The back of our machine's cabinet needs a removable cover that also takes the supplies in. Forty a year. Datum: mid-width, floor level, x to the right as seen from the front.

- The legs have M4 threads at x = ±480, z = 200 and 540; they fill x = 450 to 510.
- Side covers end at x = ±511.5 and start at z = 90.
- From z = 665 up, deck beams reach x = ±525. Another cover begins at z = 769.
- Four drive amplifiers stand inside at x = -300 to -80, z = 365 to 515, and need a 92 mm fan nearby (screws 82.5 apart, square; its blades start 8.6 mm behind its mounting face).
- Mains terminals are at x = 290, z = 250. The mains switch (64 mm square), cable gland and air inlet have 22 mm necks.
- An air shut-off valve hangs outside on two M4 screws 60 apart.

Fingers must not reach the fan.

Everything here can be cut in one flat sheet, so I use 1.5 mm DC01, laser-cut without a fold and powder-coated. It is 1,023 wide over the side covers and steps out to 1,050 at z = 665 to cover the deck beams. It ends at z = 768, 1 mm under the next cover. Four screws into the legs hold it; their 5.5 mm holes give room for the welded frame's scatter.

The supplies sit in one column at x = 400, between the terminals and the leg: air at z = 210, cable at 300, switch at 520. The shut-off valve is beside the air inlet, on two pressed-in nuts.

The fan is at x = -390, z = 470, level with the amplifiers and 14 mm clear of the leg. It blows through nine slots, 66 x 5 mm. A fingertip can still enter a 5 mm slot, so the blades must stand at least 10 mm behind the cover's outer face (ISO 13857). They stand 8.6 + 1.5 = 10.1 mm behind it: just enough, so any other fan must have its blades as deep. An earth stud is welded on before coating.

CAD program (CadQuery, mm):

```python
"""Rear cover."""

import cadquery as cq

SIDES = (-1, 1)
CLEAR = {2: 2.4, 3: 3.4, 4: 4.5, 5: 5.5, 6: 6.6, 8: 9, 10: 11, 12: 13.5, 16: 17.5}
CLINCH_HOLE = 5.4  # for a self-clinching nut M4
HALF_W = 525
DECK = 815
SHEET = 1.5
TUBE = 60
LEG_X = 480
FRAME_OUT = LEG_X + TUBE / 2
LEG_HOLES_Z = (200, 540)
SIDE_BEAM = (50, 150)
BAND_Z = DECK - SIDE_BEAM[1]
PANEL_Z = (90, 663)
REAR_SEAM_Z = 768
FAN_HOLES = 82.5
FAN_AT = (-390, 470)
INLET_X, INLET_Z, SHUT_OFF_X = 400, {"air": 210, "mains": 300, "switch": 520}, 230
BUTTON_HOLE = 22.3
REGULATOR_EARS = (60, 30)

REAR_COVER_NUTS = [(SHUT_OFF_X + s * REGULATOR_EARS[0] / 2, INLET_Z["air"] + REGULATOR_EARS[1]) for s in SIDES]

half = [(FRAME_OUT + SHEET, PANEL_Z[0]), (FRAME_OUT + SHEET, BAND_Z), (HALF_W, BAND_Z), (HALF_W, REAR_SEAM_Z)]
fan_slots = cq.Sketch().rarray(1, 9, 1, 9).rect(66, 5).reset().vertices().fillet(2)

cover = (
    cq.Workplane("XZ")
    .polyline(half + [(-x, z) for x, z in half[::-1]])
    .close()
    .extrude(-SHEET)
    .pushPoints([(s * LEG_X, z) for s in SIDES for z in LEG_HOLES_Z])
    .circle(CLEAR[5] / 2)
    .cutBlind(-SHEET)
    .pushPoints([(INLET_X, z) for z in INLET_Z.values()])
    .circle(BUTTON_HOLE / 2)
    .cutBlind(-SHEET)
    .pushPoints(REAR_COVER_NUTS)
    .circle(CLINCH_HOLE / 2)
    .cutBlind(-SHEET)
    .pushPoints([(FAN_AT[0] + i * FAN_HOLES / 2, FAN_AT[1] + j * FAN_HOLES / 2) for i in SIDES for j in SIDES])
    .circle(CLEAR[4] / 2)
    .cutBlind(-SHEET)
)
slots = cq.Workplane("XZ", origin=(FAN_AT[0], 0, FAN_AT[1])).placeSketch(fan_slots).extrude(-SHEET)

result = cover.cut(slots)
```
